Please design the vacuum chuck that holds a silicon wafer, 100 to 150 mm across, by the middle of its back. It is the only thing that touches the wafer, so it must stay clean and flat and not wear.

It stands on the flat top of an arm 27 mm wide. Air leaves through a 2.2 mm hole in the arm, on the chuck's axis, at 70 kPa below atmosphere. The hold must be 10 N or more. The arm can be reached from below.

A loader's fork, 4 mm thick with a 30 mm gap, passes round the chuck under the wafer. From 25 mm behind the axis a carriage stands 4 mm above the arm's top, and the wafer needs at least 2 mm of air over it. The wafer may lie at most 15 mm above the arm. Clean room, wiped with isopropanol, 100 chucks a year.

The fork's gap limits the diameter, and the hold has to come from what remains. At 27 mm the chuck has 1.5 mm of room each side.

The wafer seals on a rim 2.75 mm wide and rests on four pads inside it, so the vacuum cannot dish its middle. The recess round the pads is 0.5 mm deep and covers about 280 mm², which gives 280 × 0.07 = 20 N, twice what is asked.

A height of 7 mm puts the wafer 3 mm over the carriage, and leaves the 4 mm fork 3 mm to spare above the arm's level.

The round body is turned from 6061-T6, and the slots between the pads are milled. Hard anodising resists wear. The top is lapped after coating, so the face that meets the wafer is the flat one.

Underneath, a groove 1.15 mm deep squeezes a 1.5 mm O-ring by 0.35 mm. Three blind M2.5 threads take screws from below and cannot leak into the recess.

The part in CadQuery (millimetres):

```python
"""Chuck."""

import math
import cadquery as cq

PITCH = {1.6: 0.35, 2: 0.4, 2.5: 0.45, 3: 0.5, 4: 0.7, 5: 0.8, 6: 1, 12: 1, 16: 1, 35: 1}
CHUCK_D = 27
CHUCK_T = 7
CHUCK_PORT = 2.2
CHUCK_RECESS, CHUCK_DEEP, PAD_D, PAD_BORE, PAD_GAP = 21.5, 0.5, 14, 6.5, 2.5
CHUCK_SCREWS = [(9 * math.cos(math.radians(a)), 9 * math.sin(math.radians(a))) for a in (0, 120, 240)]
RING_BORE = 6
RING_GROOVE = 2.1
RING_DEEP = 1.15


def tapped(d, depth, points):
    """A blind thread and its tap drill."""
    thread = cq.Workplane("XY").pushPoints(points).circle(d / 2).extrude(depth)
    drill = cq.Workplane("XY").pushPoints(points).circle((d - PITCH[d]) / 2).extrude(depth + 1.6 * PITCH[d])
    return thread.union(drill)


# the wafer seals on the rim and rests on four pads
recess = (
    cq.Sketch()
    .circle(CHUCK_RECESS / 2)
    .circle(PAD_D / 2, mode="s")
    .circle(PAD_BORE / 2)
    .rect(PAD_D + 2, PAD_GAP)
    .rect(PAD_GAP, PAD_D + 2)
    .clean()
)

groove = (
    cq.Workplane("XY")
    .circle(RING_BORE / 2 + RING_GROOVE)
    .circle(RING_BORE / 2)
    .extrude(RING_DEEP)
)

chuck = (
    cq.Workplane("XY")
    .circle(CHUCK_D / 2)
    .extrude(CHUCK_T)
    .faces(">Z")
    .workplane()
    .placeSketch(recess)
    .cutBlind(-CHUCK_DEEP)
    .faces(">Z")
    .workplane(origin=(0, 0, CHUCK_T))
    .hole(CHUCK_PORT)
    .cut(groove)
    .cut(tapped(2.5, 4.2, CHUCK_SCREWS))
)

result = chuck
```
